A leaf spring on the side of a fork pushes an index pin into a ring of holes. It needs something under its fixed end to hold it at the right height. Measure from the fork's lower edge, up its flat side. The leaf is bronze, 12 mm wide, and fixed by two M3 screws at 5 and 13 mm into threads in the fork. Its underside must lie 3 mm off the fork there. It bends at 20 mm and has to be free from that point on, and the pin is at 64 mm. Lifting the pin pulls the leaf outwards with 28 N. A magnetic sensor sits less than 100 mm away, so no steel. The edges are within reach of fingers. One piece a year.

It is a spacer, and its thickness is the only size that matters to the pin. Brass C260 sheet, 3 mm thick, gives that height as bought. It is non-magnetic and needs no machining on its faces.

The outline is laser cut, 17 x 12 mm. The width matches the leaf, so nothing sticks out beside it, and the length stops 3 mm short of the leaf's bend, which leaves the spring free to move.

Two 3.4 mm holes at 5 and 13 mm let the M3 screws pass into the fork. Lifting the pin tries to tip leaf and block about the lower end. If the upper screw took it all, it would carry 28 x 64/13 = 138 N, little for an M3.

The corners are rounded 1.5 mm and the piece is tumbled, since fingers come near it.

CAD program (build123d, mm):

```python
"""Detent block."""

from build123d import *

LEAF_W = 12
LEAF_BOLTS = (5, 13)
BLOCK_L = 17
BLOCK_T = 3


def strip(start, length, width, t, holes, d):
    with BuildPart() as part:
        with BuildSketch():
            with Locations((start + length / 2, 0)):
                RectangleRounded(length, width, 1.5)
            with Locations(*[(x, 0) for x in holes]):
                Circle(d / 2, mode=Mode.SUBTRACT)
        extrude(amount=t)
    return part.part


DETENT_BLOCK = dict(start=0, length=BLOCK_L, width=LEAF_W, t=BLOCK_T, holes=LEAF_BOLTS, d=3.4)

result = strip(**DETENT_BLOCK)
```
